Background: a crab-styled toy quadcopter has a gap between its canopy's nose and its right claw. A coloured cheek fills it, as a bulge that tapers toward the nose. It carries no load but must not come off in a child's hand.

Requirements, measured from the ground under the craft's centre, z up, nose −y, right side −x:

- butts on the canopy's flat flank, at x −17.4 where z is 50, which leans 1° inboard as it rises
- lies inboard of the claw, whose inner edge runs through (−26.5,−21), (−30,−31) and (−35,−42.5)
- stands on the canopy base, which is polystyrene, top at z 50, with 2.0 mm holes at (−20.5,−21.5) and (−20.5,−26.5)
- stays below z 65, above which a rotor sweeps
- no visible fastener
- 60,000 a year

With no fastener to be seen and a polystyrene base under it, the cheek is best cemented. So it is moulded in HIPS, which bonds to the base with the same solvent.

The shape is a thin dome with a 0.8 mm skin, open below. It runs from y −12 to −48 and is widest near y −33. Its rim slopes down toward the nose. The inboard side is cut flat and upright, and stands 0.15 mm off the canopy's flank at z 50 and 0.3 mm off it at z 60, so it butts without forcing the canopy.

Two posts, 2.9 mm thick, reach down to the base and end in 1.8 mm pegs with pointed tips. The posts' shoulders set the height, and two pegs 5 mm apart keep the cheek from turning far while the cement dries. The 0.2 mm of play in the holes leaves room for cement. It also lets the cheek swing by 0.2/5, or 2.3°, each way, which is 1 mm at the nose end, so the canopy goes on while the cement is wet. Its flank stands clear of the cheek and stops only the wider swings, so the cheek is then turned by hand until the gap between them is even.

The model, in CadQuery:

```python
"""Cheek right."""

import math
import cadquery as cq

DRAFT = 0.7
OVERHEAD = 70
PEG = 1.8
PEG_POST = 2.9
LEAD_IN = 0.3
BASE_TOP = 50
SKIN = 0.8
FLANK = 17.4
CHEEK_PEGS = [(20.5, -21.5), (20.5, -26.5)]
CHEEK_PLANE = (62.5, 0.36)
CHEEK = [(13, -12, 18.5, -12, 1.2, 2.4), (9, -18, 24.3, -18, 4.2, 2.6), (8, -26, 28.2, -26, 5.4, 2.8), (12, -33, 29, -33, 4.8, 2.8), (17.5, -38, 27.8, -38, 3.8, 2.6), (19.6, -43.5, 25.2, -43.5, 2.4, 2.4), (20, -48, 22.2, -48, 0.8, 2.2)]


def tan(degrees):
    return math.tan(math.radians(degrees))


def post(x, y, d, z0, z1, draft=DRAFT):
    """A round post that has the diameter d at its tip z1, below its root z0, and widens toward the root."""
    height = z0 - z1
    return cq.Workplane(obj=cq.Solid.makeCone(d / 2, d / 2 + height * tan(draft), height, cq.Vector(x, y, z1)))


def arch(a, b, high, fullness, lean=0.08):
    """An upright domed section over the base line from a to b."""
    middle, half = (a + b) / 2, (b - a) / 2
    fine = []
    for k in range(201):
        c, s = math.cos(k * math.pi / 200), math.sin(k * math.pi / 200) * (0 < k < 200)
        rise = s ** (2 / fullness)
        across = (1 - lean * rise) * math.copysign(abs(c) ** (2 / fullness), c)
        fine.append(middle + half * across + cq.Vector(0, 0, high * rise))
    run = [0]
    for p, q in zip(fine, fine[1:]):
        run.append(run[-1] + (q - p).Length)
    points = [b]
    for k in range(1, 16):
        s = run[-1] * k / 16
        i = sum(r <= s for r in run) - 1
        points.append(fine[i] + (fine[i + 1] - fine[i]) * ((s - run[i]) / (run[i + 1] - run[i])))
    points.append(a)
    ways = [(half * -lean + cq.Vector(0, 0, way * high)).normalized() * (run[-1] / 16) for way in (1, -1)]
    curve = cq.Edge.makeSpline(points, tangents=ways, parameters=list(range(17)), scale=False)
    return cq.Wire.assembleEdges([curve, cq.Edge.makeLine(a, b)])


def even(rows, count):
    """Rows (two base points, height, ...) at even steps, on curves that never overshoot the given ones."""
    steps = [max(math.dist(a[0:2], b[0:2]), math.dist(a[3:5], b[3:5])) + abs(b[6] - a[6]) / 2 for a, b in zip(rows, rows[1:])]
    rates = [[(v - u) / h for u, v in zip(a, b)] for a, b, h in zip(rows, rows[1:], steps)]
    slopes = [rates[0], *([2 * p * q / (p + q) if p * q > 0 else 0 for p, q in zip(a, b)] for a, b in zip(rates, rates[1:])), rates[-1]]
    out = []
    for i in range(count):
        s, k = i * sum(steps) / (count - 1), 0
        while k < len(steps) - 1 and s > steps[k]:
            s, k = s - steps[k], k + 1
        t, h = s / steps[k], steps[k]
        out.append([(1 + 2 * t) * (1 - t) ** 2 * a + t * (1 - t) ** 2 * h * p + t * t * (3 - 2 * t) * b + t * t * (t - 1) * h * q for a, b, p, q in zip(rows[k], rows[k + 1], slopes[k], slopes[k + 1])])
    return out


def dome(rows, wall=0, count=16):
    """A loft through arches; with a wall, the room inside it, which ends where it gets too narrow."""
    rows = [(cq.Vector(*r[0:3]), cq.Vector(*r[3:6]), *r[6:]) for r in even(rows, count)]
    sections = []
    for k, (a, b, high, fullness) in enumerate(rows):
        before, after, way = rows[max(k - 1, 0)], rows[min(k + 1, count - 1)], (b - a).normalized()
        ahead, sink = way.cross(cq.Vector(0, 0, 1)).normalized(), cq.Vector(0, 0, wall / 4)
        step_a, step_b = after[0] - before[0], after[1] - before[1]

        def slant(rise, step):
            return min(math.hypot(1, rise / step.dot(ahead)), 2.2)

        a = a + way * (wall * slant(step_a.dot(way), step_a)) - sink
        b = b - way * (wall * slant(step_b.dot(way), step_b)) - sink
        high += sink.z - wall * slant((step_a + step_b).z / 2 + after[2] - before[2], (step_a + step_b) / 2)
        if wall <= 0 or (b - a).dot(way) > 2.4 and high > 2:
            sections.append(arch(a, b, high, fullness))
    return cq.Workplane(obj=cq.Solid.makeLoft(sections))


def sloping(plane, lift=0):
    """All that lies under a plane that rises toward the tail."""
    top = [(y, plane[0] + plane[1] * y + lift) for y in (-90, 40)]
    return cq.Workplane("YZ").polyline([*top, (40, -30), (-90, -30)]).close().extrude(100, both=True)


def trim_dome(rows, level, wall):
    """A dome whose base lies 1 under its rim, at the heights that level(x, y) gives."""
    return dome([(ax, ay, level(ax, ay) - 1, bx, by, level(bx, by) - 1, high + 1, fullness) for ax, ay, bx, by, high, fullness in rows], wall)


def cheek_room(wall):
    return trim_dome(CHEEK, lambda x, y: CHEEK_PLANE[0] + CHEEK_PLANE[1] * y, wall)


def inboard():
    return cq.Workplane("XY").box(FLANK + 0.15, 90, 40, centered=False).translate((0, -70, 30))


def peg(x, y, seat=BASE_TOP):
    """A pointed peg that reaches into its hole in the canopy base"""
    return (
        cq.Workplane("XY", origin=(x, y, seat - 1 - LEAD_IN))
        .circle(PEG / 2)
        .extrude(1.5 + LEAD_IN)
        .faces("<Z")
        .chamfer(LEAD_IN)
    )


def make_cheek_left():
    cheek = cheek_room(0).cut(cheek_room(SKIN)).cut(sloping(CHEEK_PLANE)).cut(inboard())
    room = cheek_room(SKIN / 2).union(sloping(CHEEK_PLANE, 0.2))
    for x, y in CHEEK_PEGS:
        cheek = cheek.union(post(x, y, PEG_POST, OVERHEAD, BASE_TOP).intersect(room)).union(peg(x, y))
    return cheek


result = make_cheek_left().mirror("YZ")
```
